Cables run up through the base joint of a robot and twist there all day. Please design the lining that keeps them off the metal.

Zero is the floor of a recess in the pedestal, on the joint's axis. Below it a Ø98 cored hole runs down to -12 mm and opens into the pedestal. Above it a steel pipe of Ø92 bore reaches from 4 to 216 mm; its Ø116 bottom flange leaves 4 mm of height over the floor. Nothing may rise above 218. The lining goes into the pipe from below before the pedestal is fitted, and must then be held both ways.

The harness is a loose, greased bundle of Ø28. It comes from a clamp 145 mm behind the axis at -38 mm, and goes to one 24 mm off the axis at 536 mm. It twists 180° each way. Where it leaves the top, keep its centre within 20 mm of the axis. Yearly need is 400.

Greased wires rub here constantly, so the liner is acetal, which is slippery and doesn't fray insulation. It is turned from tube.

The outside is Ø91.6, a sliding fit in the pipe, and the main bore is Ø84. A Ø108 collar, 3.6 mm thick, lies in the 4 mm space between floor and flange. It overlaps the Ø98 hole by 5 mm all round, so the liner is trapped without screws.

The liner runs from -15 to 217 mm, past the cast edge at the bottom and the pipe's edge at the top. The lower mouth is flared because the harness bends in from the side there. Near the top the bore narrows to Ø60, then opens to Ø80 as a bell. The neck holds the bundle's centre within (60 - 28) / 2 = 16 mm of the axis, and keeps the wires there at least 16 mm from the steel.

The part in OpenSCAD (millimetres):

```openscad
// J1 pipe liner. Keeps the harness off the steel and iron; both mouths are flared.
//
// Here z = 0 lies 12 mm above the floor of the pedestal's recess; +z is up.

$fn = 180;

SPIGOT = 5;
PIPE_BORE = 92;
PIPE_FLANGE = 3;
LINER_BORE = 84;
LINER_COLLAR = 108;
LINER_START = -27;
LINER_END = 205;
LINER_SEAT = 12;
LINER_PLAY = 0.4;
J1_LINER_NECK = 60;  // a bell mouth at the top keeps the harness near the J1 axis, and 16 or more from the steel

outside = PIPE_BORE - LINER_PLAY;
under = LINER_PLAY - LINER_SEAT;
over = -SPIGOT - PIPE_FLANGE;

// [diameter, height]
mouth = [
    [LINER_BORE, LINER_START + 6],
    [LINER_BORE + 1.5, LINER_START + 2],
    [outside - 2, LINER_START],
];

far_mouth = [
    // [wider than the neck, down from the end]
    for (p = [[20, 0], [8, 2], [2, 6], [0, 11], [0, 15], [4, 22]])
        [J1_LINER_NECK + p[0], LINER_END - p[1]],
    [LINER_BORE, LINER_END - 55],
];

liner_profile = concat(
    [
        [outside, LINER_START],
        [outside, under],
        [LINER_COLLAR, under],
        [LINER_COLLAR, over],
        [outside, over],
        [outside, LINER_END - 1],
        [outside - 1, LINER_END],
    ],
    far_mouth,
    mouth
);

// Revolves corners [diameter, height] about the z axis.
module revolved(profile) {
    rotate_extrude()
        polygon([for (p = profile) [p[0] / 2, p[1]]]);
}

revolved(liner_profile);
```
